Where a robot's camera frame leaves the deck, two lengths of 25 mm slotted aluminium profile meet end to end, one level and one rising at 40 degrees, and a single piece on their flush outer faces must hold them together. The slots run along the middle of each face, are 6.5 mm wide and take M5 nuts 14 mm long. The weight ahead bends the joint by 1.5 N m in the plane of the faces, and a 10 N sideways knock at the camera, 416 mm ahead of the joint, bends it across them. Nothing may stand out beyond the profiles' edges or reach more than 100 mm from the joint; both sides of the robot need one, 120 a year.

The sideways knock sets the thickness. At the rear member's first screw it gives 10 × 434 = 4,300 N mm, on a width of 23 mm less the 5.5 mm hole. In 4 mm sheet that is 93 MPa, half of what 5052-H32 yields at; in 2 mm it would be 370 MPa.

So this is a flat 4 mm plate, laser cut, with two legs at 40 degrees. It is 23 mm wide, 1 mm inside the profile's edges. Each leg has holes 18 and 44 mm from the joint. That spacing keeps the nuts apart and gives a 26 mm lever, so the frame's weight loads each screw with about 70 N. An M5 screw clamped to 2,000 N holds some 300 N by friction.

The legs end 55.5 mm from the joint, with rounded corners. Being flat, the same plate turns over for the other side of the robot.

CAD program (build123d, mm):

```python
"""Foot plate."""

from functools import cache
from math import cos, radians, sin, tan
from build123d import *

CLEAR_M5 = 5.5
STRUT_ANGLE = 40
PLATE, PLATE_HALF, PLATE_R = 4, 11.5, 4
FOOT_PLATE_HOLES = (18, 44)


def polar(r, angle):
    return r * cos(radians(angle)), r * sin(radians(angle))


FOOT_PLATE_POINTS = [*((-s, 0) for s in FOOT_PLATE_HOLES), *(polar(s, STRUT_ANGLE) for s in FOOT_PLATE_HOLES)]


def joining_plate(outline, points):
    with BuildPart() as plate:
        with BuildSketch() as flat:
            Polygon(*outline, align=None)
            fillet(flat.vertices(), PLATE_R)
            with Locations(*points):
                Circle(CLEAR_M5 / 2, mode=Mode.SUBTRACT)
        extrude(amount=PLATE / 2, both=True)
    return plate.part


def along_strut(s, across):
    return Vector(s, across).rotate(Axis.Z, STRUT_ANGLE)


@cache
def make_foot_plate():
    end, notch = FOOT_PLATE_HOLES[1] + PLATE_HALF, PLATE_HALF * tan(radians(STRUT_ANGLE / 2))
    return joining_plate([(-end, -PLATE_HALF), (notch, -PLATE_HALF), along_strut(end, -PLATE_HALF), along_strut(end, PLATE_HALF), (-notch, PLATE_HALF), (-end, PLATE_HALF)], FOOT_PLATE_POINTS)


result = make_foot_plate()
```
